- Job: joins the two prongs of a toy robot's fixed gripper finger to the arm that carries them.
- Datum: the arm's M3 screw, with the plate upright.
- Arm: a steel strip 7.5 mm wide, flat on the inner face, held by that one screw.
- Prongs: two level steel strips 7.5 mm wide on the outer face, one 10 mm above the datum and one 20 mm below. Each has two M3 screws, at 0 and 10 mm forward.
- Builders must be able to shift arm and prongs in the kit's 10 mm steps.
- Load: a stalled gripper pushes one prong outward with 10 N, 57 mm ahead of the datum.
- Handled by children and rebuilt every term.
- 20,000 a year.

Five screws would be enough for this finger, but the builder must be able to move things, so the plate gets the whole grid: two columns of four 3.2 mm holes at 10 mm. With 5 mm from the outer hole centres to the edges, that makes 20 x 40 mm.

The load bends the plate about the arm's column of holes: 10 N × 57 mm = 570 N mm. The loaded prong sits near one end, so I count only half of the height. Two holes leave 13.6 mm of it, and at 1.6 mm thick the section modulus is 5.8 mm³, so the stress is about 100 MPa. Glass-epoxy takes that and doesn't creep under screw heads as a moulded plastic would.

It is bare FR4 in the usual circuit-board thickness, drilled and routed many to a panel, so it needs no tool. The corners have a 3 mm radius, for children's hands and for the router.

CAD program (CadQuery, mm):

```python
"""Cross plate. The origin is the middle of its inner face, with x forward, y up and z outward; the datum, the arm's screw, is at x = -5, y = 5."""

import cadquery as cq

GRID = 10
HOLE = 3.2  # clearance for M3
PLATE = 1.6  # glass-epoxy plates and circuit boards
PLATE_R = 3
CROSS_L, CROSS_W = 40, 20

plate = (
    cq.Workplane("XY")
    .rect(CROSS_W, CROSS_L)
    .extrude(PLATE)
    .edges("|Z")
    .fillet(PLATE_R)
)
holes = (
    cq.Workplane("XY")
    .rarray(GRID, GRID, 2, 4)
    .circle(HOLE / 2)
    .extrude(PLATE)
)

result = plate.cut(holes)
```
